On a frame that carries suction cups, pairs of arms reach out beyond the end of a runner, and something has to join each pair to it. There are four such places, so 240 parts a year.

- Arms: steel tubes 40 mm wide and 60 high, side by side with centres 410 mm apart. They start level with the near face of your part.
- Runner: an 80 mm wide steel tube midway between them. Its top is level with the arms' undersides, and it ends 50 mm beyond that near face.
- Behind the near face, a fixed beam passes at 10 mm as the frame rises.

Each arm pulls down with 330 N when a full sheet hangs on it, centred 255 mm beyond the middle of the tie. Cup height should change by less than 0.5 mm. Everything is welded and painted.

The load hangs well beyond the tie, so it twists it more than it bends it: 330 N x 255 mm is 84 N m from each arm. That calls for a closed section. I use 40 x 60 x 3 mm box tube, where the twist causes about 7 MPa of shear and lowers the load by roughly 0.2 mm.

The 60 mm height matches the arms. Top and bottom are therefore flush with them, and the tie lies flat on the runner. The 40 mm width keeps it on the runner, with 10 mm left for the end weld, and off the fixed beam.

It is sawn square to 370 mm, the clear distance between the arms. Both ends are closed by the arms' sides when welded. No holes are needed, and the cut edges disappear into the seams.

The model, in CadQuery:

```python
"""Cup arm tie."""

import cadquery as cq


def box_tube(w, h, wall, r):
    return {"w": w, "h": h, "wall": wall, "r": r}


def row(count, pitch):
    return [(k - (count - 1) / 2) * pitch for k in range(count)]


CUP_TUBE = box_tube(40, 60, 3, 5)
OUTER_CUPS = row(4, 410)


def bar(section, length):
    w, h, wall, r = section["w"], section["h"], section["wall"], section["r"]
    bore = (
        cq.Workplane("XY")
        .box(length, w - 2 * wall, h - 2 * wall)
        .edges("|X")
        .fillet(r - wall)
    )
    return cq.Workplane("XY").box(length, w, h).edges("|X").fillet(r).cut(bore)


section = CUP_TUBE
length = OUTER_CUPS[3] - OUTER_CUPS[2] - CUP_TUBE["w"]

result = bar(section, length)
```
